- Hangs a gearmotor under a robot's hull lid, so that its pinion turns the arm's turret.
- Datum: pinion axis at the lid's underside; x toward the turret's centre, which is at x = 108.
- Lid: M8 screws from above at x −64 and −44, y −18 and 28. Dowels of 8 mm at (−44, −33) and (−64, 12).
- Pinion: 40 mm across, 25.5–43.5 mm below the lid. It meshes with a gear of 92 mm tip radius at the same depth.
- The slewing bearing above that gear starts at x = 0.5. Bolt heads hang 10 mm below the gear and sweep out to x = 30.
- Motor: 2.9 kg worm gearmotor, its shaft upright below the pinion and its motor lying along −x; 30 mm pilot, four M5 threads at (±14, ±28).
- Peak tooth force 3.8 kN along y, with 1.4 kN along −x that pushes the pinion off the gear. Gear centres must hold to a few hundredths.
- Dry, inside the hull. 10 a year.

The bearing fills the turret's side of the space over the pinion, so the bracket hangs from the other. I mill an L from 6061: a solid block, 40 × 80 mm and 58 high, with a 10 mm shelf reaching under the pinion.

The tooth force acts 34.5 mm below the lid and tries to tilt the block with 131 N m. A solid block bears that over its whole 80 mm length, where a folded plate would flex and open the mesh. Its face stays 14 mm from the pinion's teeth, and the shelf passes 4.5 mm under the gear and ends 4 mm short of its bolt heads.

The same force acts 72 mm from the middle of the M8 screws, and twists the block on the lid with 274 N m. The screws' clamp and the dowels bear that. Without any clamp, the worse loaded dowel would take 7.3 kN, some 75 MPa over its 12 mm in the block, which 6061 bears easily.

The motor's pilot sits in a 30 mm bore. Its M5 screws are countersunk from above and lie outside the pinion, so no head comes near the teeth.

The dowels set the gear centres. One hole is round and the other is a slot pointing to it, so small errors of pitch don't stop assembly and the bracket can be exchanged.

The model, in build123d:

```python
"""Slew bracket.

z = 0 is the lid's top, 12 mm above the brief's datum. The lid's screws and dowels are listed from the turret's centre.
"""

import math
from dataclasses import dataclass
from functools import cache
from build123d import *

ADD = Mode.ADD
CUT = Mode.SUBTRACT
Z = Vector(0, 0, 1)
HERE = Location()
FLIP = Rot(180, 0, 0)
SIDES = (-1, 1)  # left, right


def sin(degrees):
    return math.sin(math.radians(degrees))


def cos(degrees):
    return math.cos(math.radians(degrees))


def tan(degrees):
    return math.tan(math.radians(degrees))


def frame(origin, z=Z, x=None):
    """A place with its z axis, and its x axis where that matters."""
    return Plane(origin, x_dir=x, z_dir=z).location


def grid(xs, ys):
    return [(x, y) for x in xs for y in ys]


def above(points, z):
    """Mouths of holes in a face that looks up."""
    return [Pos(x, y, z) for x, y in points]


@dataclass(frozen=True, eq=False)
class Screws:
    """Like screws: the seats of their heads, the grip from there to the tapped piece, and how deep the heads are sunk."""

    kind: str
    m: int
    length: float
    grip: float
    at: list
    sink: float = 0


@dataclass(frozen=True)
class Gear:
    """Involute spur teeth; each is thinned by a share of the module."""

    module: float
    teeth: int
    width: float
    pressure: float = 25
    thinning: float = 0.02

    @property
    def r(self):
        return self.module * self.teeth / 2

    @property
    def tip(self):
        return 2 * (self.r + self.module)

    @property
    def backlash(self):
        return self.thinning * self.module


PITCH = {3: 0.5, 4: 0.7, 5: 0.8, 6: 1, 8: 1.25, 10: 1.5, 12: 1.75}
CLEARANCE = {3: 3.4, 4: 4.5, 5: 5.5, 6: 6.6, 8: 9, 10: 11, 12: 13}
COUNTERBORE = {3: 6.5, 4: 7.5, 5: 9.5, 6: 11, 8: 14, 10: 17.5}
SUNK = "ISO10642"
LEAD_IN = 0.5  # chamfer on bores, spigots and shaft ends
DOWEL_SLOT = (8.06, 10)  # a piece on two dowels takes one in a hole, and the other in a slot that points to it: width and length
LID_T = 12
SLEW_GEAR = Gear(2, 90, 18, 20, 0.05)
SLEW_PINION = Gear(2, 18, 18, 20, 0.05)
SLEW_AT = Pos(-SLEW_GEAR.r - SLEW_PINION.r, 0)
SHELF_Z, SHELF_T = -70, 10
SLEW_BRACKET_SCREWS = Screws(SUNK, 8, 30, LID_T, above(grid((-172, -152), (-18, 28)), 0))
SLEW_DOWELS, SLEW_DOWEL_SEAT = [(-152, -33), (-172, 12)], 14
SLEW_HOLE, SLEW_SLOT = (SLEW_AT.inverse() * frame((*at, -LID_T), Z, Vector(SLEW_DOWELS[1]) - Vector(SLEW_DOWELS[0])) for at in SLEW_DOWELS)
SLEW_MOTOR_SCREWS = Screws(SUNK, 5, 20, SHELF_T, above(grid((-14, 14), (-28, 28)), SHELF_Z + SHELF_T))


def outline(points, r=0):
    """A polygon with round corners; a third number at a point is that corner's own radius."""
    with BuildSketch(mode=Mode.PRIVATE) as sketch:
        with BuildLine():
            Polyline([p[:2] for p in points], close=True)
        make_face()
        for p in points:
            if radius := p[2] if len(p) > 2 else r:
                fillet(sketch.vertices().sort_by_distance((*p[:2], 0))[0], radius)
    return sketch.sketch


def rectangle(x0, x1, y0, y1, r=0):
    return outline([(x0, y0), (x1, y0), (x1, y1), (x0, y1)], r)


def belt(circles):
    """The outline of a belt round circles (x, y, r), listed anticlockwise."""

    def on(circle, angle):
        return circle[0] + circle[2] * cos(angle), circle[1] + circle[2] * sin(angle)

    pairs = list(zip(circles, circles[1:] + circles[:1]))
    normals = [math.degrees(math.atan2(b[1] - a[1], b[0] - a[0]) - math.acos((a[2] - b[2]) / math.dist(a[:2], b[:2]))) for a, b in pairs]
    with BuildSketch(mode=Mode.PRIVATE) as sketch:
        with BuildLine():
            for (a, b), arrives, leaves in zip(pairs, normals[-1:] + normals, normals):
                ThreePointArc(on(a, arrives), on(a, arrives + (leaves - arrives) % 360 / 2), on(a, leaves))
                Line(on(a, leaves), on(b, leaves))
        make_face()
    return sketch.sketch


def prism(sketch, z0, z1, mode=ADD, at=HERE):
    extrude(at * Pos(0, 0, z0) * sketch, z1 - z0, dir=Plane(at).z_dir, mode=mode)


def block(x0, x1, y0, y1, z0, z1, r=0, mode=ADD, at=HERE):
    prism(rectangle(x0, x1, y0, y1, r), z0, z1, mode, at)


def turned(profile, mode=ADD, at=HERE):
    """Revolves points (diameter, z) about z; a third number chamfers that corner."""
    with BuildSketch(Plane.XZ, mode=Mode.PRIVATE) as section:
        with BuildLine():
            Polyline([(p[0] / 2, p[1]) for p in profile], close=True)
        make_face()
        for d, z, size in (p for p in profile if len(p) > 2):
            chamfer(section.vertices().sort_by_distance((d / 2, z, 0))[0], size)
    body = revolve(section.sketch, Axis.Z, mode=Mode.PRIVATE)
    add([place * body for place in (at if isinstance(at, list) else [at])], mode=mode)


def seat(mouths, *steps):
    """A stepped bore, (diameter, depth) from its mouth inward, with a lead-in."""
    profile, z = [(0, 0), (steps[0][0] + 2 * LEAD_IN, 0)], -LEAD_IN
    for d, depth in steps:
        profile += [(d, z), (d, -depth)]
        z = -depth
    turned(profile + [(0, z)], CUT, mouths)


def reamed(mouths, d, depth):
    """Blind reamed holes, with the run-on and point of their drill."""
    pilot, end = round(d - 0.2, 1), -depth - 2
    turned([(0, 0), (d, 0), (d, -depth), (pilot, -depth), (pilot, end), (0, end - pilot / 2 / tan(70))], CUT, mouths)


def dowel_slot(mouth, depth):
    width, length = DOWEL_SLOT
    prism(belt([(s * (length - width) / 2, 0, width / 2) for s in SIDES]), -depth, 0, CUT, mouth)


def tap_drill(m, pitch=None):
    return round(m - (pitch or PITCH[m]) + 0.01, 1)


def clear(screws, at=HERE):
    """Clearance holes, with their countersinks or counterbores."""
    d, top, end = CLEARANCE[screws.m], screws.sink, -screws.grip - 0.6
    if screws.kind == SUNK:
        mouth = 2.24 * screws.m
        head = [(mouth + 2 * top, top), (d, (d - mouth) / 2)]
    else:
        head = [(COUNTERBORE[screws.m], top), (COUNTERBORE[screws.m], 0), (d, 0)] if top else [(d, 0)]
    turned([(0, top), *head, (d, end), (0, end)], CUT, [at * place for place in screws.at])


def tap(screws, through=None, at=HERE):
    """Tapped holes: blind, with the drill's run-on and point, or through a wall of the given thickness."""
    m, pitch, core, top = screws.m, PITCH[screws.m], tap_drill(screws.m), -screws.grip
    if through:
        floor = [(m, top - through), (0, top - through)]
    else:
        end = -screws.length - math.ceil(1.5 * pitch)
        floor = [(m, end), (core, end), (core, end - 2 * pitch), (0, end - 2 * pitch - core / 2 / tan(70))]
    turned([(0, top), (m, top), *floor], CUT, [at * place for place in screws.at])


@cache
def make_slew_bracket():
    with BuildPart() as bracket:
        block(-74, 26, -40, 40, SHELF_Z, SHELF_Z + SHELF_T, 4)
        block(-74, -34, -40, 40, SHELF_Z, -LID_T, 4)
        seat(Pos(0, 0, SHELF_Z) * FLIP, (30, SHELF_T))
        clear(SLEW_MOTOR_SCREWS)
        tap(SLEW_BRACKET_SCREWS, at=SLEW_AT.inverse())
        reamed(SLEW_HOLE, 8, SLEW_DOWEL_SEAT)
        dowel_slot(SLEW_SLOT, SLEW_DOWEL_SEAT)
    return bracket.part


result = make_slew_bracket()
```
